The cover closes a pipette's digit counter from below and is the plunger's upper stop. Levels are in mm above its lower face.
- Volume nut: its Ø10.6 face returns against the lower face with up to 6 N; a hexagon 6.4 over corners passes through.
- Wave washer, Ø12.8 to 15.6: pushes the lower face up with 20 N.
- Tenths ring: Ø8.3 hub turns with its end at 1.2, under 3 N.
- Tens ring: drum of Ø14.5 turns with its underside at 4.2.
- Cup (PC): mouth at 1.8, Ø15.7 inside, Ø17.8 outside. On the pin's side its wall has a gap, 7.6 wide at the mouth. Each flank has two windows, 2.4 wide, from 2.8 to 4.2, 4.7 either side of centre.
- Pinion pin: Ø1.5, ends at 1.2, 8.4 off the axis.
- Handle: Ø18 bore with a slot 7.9 wide on the pin's side, reaching 10.5 from the axis; it keeps the counter from turning.
- 50,000 a year.

Every stroke starts from this face, so it has to stay flat under steady load. PC is stiff and creeps little, and it grows with warmth exactly as the PC cup does.

The cover is a disc of Ø17.8, 1.8 mm thick under the cup's wall and 2.4 mm inside the rim. The washer pushes close under the cup's wall, so its 20 N hardly bends the disc. In the middle a seat of Ø8.5, 1.2 mm deep, carries the tenths ring's hub on a floor 1.2 mm thick. The nut meets the other side of that floor, and the Ø6.8 hole clears the spindle.

A rim rises into the cup, with 0.05 mm a side at the mouth, and ends at 4.1 mm, where it keeps the tens ring from dropping. Its four barbs stand 0.45 mm proud and have 0.2 mm of room to snap home. They only hold the counter together until it is fitted, because the washer then presses cover and cup together.

A lug 7.7 mm wide keys into the handle's slot. Its boss has a blind hole of Ø1.55 for the pin.

CAD program (CadQuery, mm):

```python
"""Counter cover, with its lower face at z = 0. STOP_H, TENS_H, TENTHS_H, HUB_END_H and CUP_H are heights above the handle's lower face, 28 below."""

import cadquery as cq

DRAFT = 0.009  # half a degree a side
PLAY = 0.1
BORE_R, SLOT_W = 9.26, 4.2  # radius of the handle's bore and half width of its slot, at the handle's lower face
WEB_HOLE = 6.8
STOP_H = 28
MODULE = 0.6
RING_TEETH = 20
PINION_TEETH = 8
PINION_X = MODULE * (RING_TEETH + PINION_TEETH) / 2
RING_PITCH, TENS_H = 6, 39.8
TENTHS_H = TENS_H + 2 * RING_PITCH
HUB_R = 4.35
HUB_END_H = 29.2
HUB_SEAT = 1.2
COVER_T, CUP_L, CUP_R, CUP_T, PIN_D, LUG_TIP = 1.8, 28.2, 7.6, 1.7, 1.5, 10.2
RIM_L, CATCH, CATCH_X, CATCH_W, CATCH_Z = 2.3, 0.4, 4.7, 2.4, 1  # four barbs on the cover's rim snap into the cup
CATCH_LEDGE = COVER_T + CATCH_Z + 2 * PLAY  # the barbs' undersides, with room to snap home
CUP_H = STOP_H + COVER_T
MOUTH_R = CUP_R + DRAFT * (CUP_L - CUP_T)
PIN_HOLE = PIN_D + 0.05
PIN_FLOOR = 1.2


def turned(*points):
    """A solid of revolution about z, from (radius, height) points."""
    return cq.Workplane("XZ").polyline(points).close().revolve(360, (0, 0), (0, 1))


def bore_r(h):
    return BORE_R - DRAFT * h


def slot_w(h):
    return SLOT_W - DRAFT * h


def hub_r(h):
    return HUB_R - DRAFT * (TENTHS_H - h)


def pin_lug(h, thickness):
    """The lug of the cup or the cover that holds the pinion pin and keys the counter in the handle's slot."""
    return cq.Workplane("XY", origin=(CUP_R - 1, 0, 0)).box(
        LUG_TIP - CUP_R + 1, 2 * slot_w(h) - 2 * PLAY, thickness, centered=(False, True, False)
    )


def catch_windows(play=0.0, reach=4):
    return (
        cq.Workplane("XY", origin=(0, 0, CATCH_Z))
        .rarray(2 * CATCH_X, 2 * CATCH_X + reach, 2, 2)
        .rect(CATCH_W - 2 * play, reach)
        .extrude(RIM_L - CATCH_Z + PLAY)
    )


hole, r, rim, ledge, top = hub_r(CUP_H) + PLAY, bore_r(CUP_H) - PLAY, MOUTH_R - PLAY / 2, CATCH_LEDGE, COVER_T + RIM_L
floor = HUB_END_H - STOP_H  # takes the click spring's thrust from the tenths ring
seat_r = 6.3

catches = turned(
    (CUP_R, ledge), (MOUTH_R + CATCH, ledge), (MOUTH_R + CATCH, ledge + 0.3), (CUP_R, top)
).intersect(catch_windows(2 * PLAY).translate((0, 0, COVER_T)))

body = (
    turned((WEB_HOLE / 2, 0), (r, 0), (r, COVER_T), (rim, COVER_T), (rim, top), (6.4, top), (seat_r, floor + HUB_SEAT),
           (hole, floor + HUB_SEAT), (hole, floor), (WEB_HOLE / 2, floor))
    .edges("%CIRCLE")
    .filter(lambda e: abs(e.radius() - seat_r) < 0.01)
    .fillet(0.4)
)

pin_seat = cq.Workplane("XY", origin=(PINION_X, 0, PIN_FLOOR))
cover = (
    body.union(catches)
    .union(pin_lug(CUP_H, COVER_T))
    .union(pin_seat.circle(1.7).extrude(top - PIN_FLOOR))
    .cut(pin_seat.circle(PIN_HOLE / 2).extrude(top))
)

result = cover
```
